- Under the 4 mm steel top of an optical board, it closes M6 through holes from below, so that spills and dropped screws can be got out from above.
- Datum: the top's flat underside, on a hole's axis. Holes are at 25 pitch in rows of 24; two pieces serve a row.
- Screw tips come 18 below the datum.
- Room: along the row, a passage 13 wide, with its floor at 2.1. Below that, some holes have only a bore 11 across, with its floor at 21.
- It's stuck to the steel. Adhesive must not reach the threads.
- It carries no load, but must stay tight against water and isopropanol at 15 to 30 °C.
- 21,600 a year.

Twelve holes a piece, in these numbers, justify a mould. I join twelve cups by one flange 287 x 12 x 1.5, which a fitter can place in one go and which runs in the passage with 0.5 either side.

Each cup is 19 deep inside, 1 more than the screw needs. It tapers from 7.7 at the mouth to 7.1 at the floor, so that it leaves the mould, and still gives an M6 screw 0.55 a side. With 1 mm walls it is under 9.7 across where it enters the 11 bore, which leaves 0.65 a side, and it ends at 20.

A ridge 0.1 high and 0.5 wide rings each mouth. It bears on the steel, sets the glue line and keeps adhesive out of the thread. Beside it, 1.65 of flange remains for glue at the narrowest place.

PBT-GF30 takes adhesive and hardly swells in water or isopropanol.

The part in CadQuery (millimetres):

```python
"""Sealing cup strip. A row of cups along x, with the origin midway between the two middle cups, 12.5 from their axes; the ridges bear on the steel top with z = 0."""

import cadquery as cq

WIDTH = 600
GRID = 25
ROWS = WIDTH // GRID
STRIP_CUPS = ROWS // 2
CUP_MOUTH, CUP_FLOOR, CUP_DEPTH, CUP_WALL = 7.7, 7.1, 19, 1
FLANGE, FLANGE_T = 12, 1.5
DAM_W, DAM_H = 0.5, 0.1  # a ridge round each mouth sets the bond line and keeps adhesive from the thread

cup = cq.Solid.makeCone(
    CUP_MOUTH / 2 + CUP_WALL,
    CUP_FLOOR / 2 + CUP_WALL,
    CUP_DEPTH + CUP_WALL - DAM_H,
    pnt=cq.Vector(0, 0, -DAM_H),
    dir=cq.Vector(0, 0, -1),
)
bore = (
    cq.Workplane(
        obj=cq.Solid.makeCone(CUP_MOUTH / 2, CUP_FLOOR / 2, CUP_DEPTH, dir=cq.Vector(0, 0, -1))
    )
    .faces("<Z")
    .edges()
    .chamfer(CUP_WALL / 2)
    .val()
)

centres = cq.Workplane("XY").rarray(GRID, 1, STRIP_CUPS, 1)
cups = centres.eachpoint(lambda loc: cup.moved(loc))
dams = centres.circle(CUP_MOUTH / 2 + DAM_W).extrude(-DAM_H)
bores = centres.eachpoint(lambda loc: bore.moved(loc))

strip = (
    cq.Workplane("XY", origin=(0, 0, -DAM_H))
    .slot2D((STRIP_CUPS - 1) * GRID + FLANGE, FLANGE)
    .extrude(-FLANGE_T)
    .union(cups)
)
# circles by radius: cup tips, cup roots under the flange, flange ends
strip = strip.edges(cq.selectors.RadiusNthSelector(1)).chamfer(CUP_WALL / 2)
strip = strip.faces("<Z").edges().chamfer(CUP_WALL)

result = strip.union(dams).cut(bores)
```
